A spraying drone has a service hatch in the floor of its electronics bay. This part closes it from below.

- Hatch: 72 x 40 mm with 6 mm corners, in a flat moulded floor. Its centre is the datum.
- The floor has four 2.3 mm pilot holes for 2.9 mm thread-forming screws, at x = ±45 and y = ±17 mm.
- A closed-cell foam gasket, 2 mm thick, lies between floor and cover. It should be squeezed by about a third, and no more however hard the screws are driven.
- Two cable grommets, 22 mm across, sit at x = ±68, y = 16 mm and must stay free.
- It meets rain, mud, fertiliser and crop chemicals, and the bay is to reach IP65.
- 1,500 a year.

The seal depends on an even squeeze, so the cover itself has to set the gap. Four round stops, 1.3 mm high, stand round the screw holes and meet the floor when the screws are tight. At the screws they leave the 2 mm foam at 1.3 mm, squeezed by 35%.

I mould it in PA6-GF30. Plate, stops and two ribs then come out of one simple tool, where a sheet cover would need four loose spacers. The ribs are there because a plain plate is too limp between screws 90 mm apart. Soft EPDM foam pushes back with about 0.04 MPa, or 0.56 N/mm on the two 7 mm sides together, and bows 2 mm of moist nylon (6,000 MPa) by 0.3 to 0.6 mm at mid-length, depending on how firmly the stops hold its ends; the foam there keeps only 5 to 20% of squeeze, too little to count on for IP65. The ribs stand on the upper face, inside the hatch at y = ±14 mm, each 68 mm long, 1.5 mm thick at the root and 10 mm high. With them the gap at mid-length opens by only 0.1 to 0.2 mm, the curl of the plate's long edges included, and the foam there keeps 25 to 30% of squeeze, a little under a third. They clear the hatch's edge by 2 mm at the ends and 5 mm along the sides.

The plate is 102 x 54 x 2 mm with 8 mm corners. It overlaps the hatch by 15 mm at the ends and 7 mm along the sides, and ends 6 mm short of the grommets. The stops are 5.4 mm across with 3.4 mm holes, which leaves a 1 mm wall and lets the 2.9 mm screws pass freely.

CAD program (CadQuery, mm):

```python
"""Lower cover."""

import cadquery as cq

CLEAR = {3: 3.4, 4: 4.5, 5: 5.5, 6: 6.6}  # ISO 273 clearance holes
HATCH_SCREWS = [(x, y) for x in (-45, 45) for y in (-17, 17)]
LOWER_COVER = (102, 54, 2)
HATCH_GAP = 1.3
HATCH_STOP_D = 5.4
RIB, RIB_Y, RIB_DRAFT = (68, 1.5, 10), 14, 0.5  # length, thickness at the root and height

inside = cq.Workplane("XY", origin=(0, 0, LOWER_COVER[2]))

cover = (
    cq.Workplane("XY")
    .box(*LOWER_COVER, centered=(True, True, False))
    .edges("|Z")
    .fillet(8)
    .copyWorkplane(inside)
    .pushPoints(HATCH_SCREWS)
    .circle(HATCH_STOP_D / 2)
    .extrude(HATCH_GAP)
    .faces("<Z")
    .workplane(origin=(0, 0, 0))
    .pushPoints(HATCH_SCREWS)
    .hole(CLEAR[3])
)

# ribs inside the hatch, against the foam's push
ribs = inside.rarray(1, 2 * RIB_Y, 1, 2).rect(*RIB[:2]).extrude(RIB[2], taper=RIB_DRAFT)

result = cover.union(ribs)
```
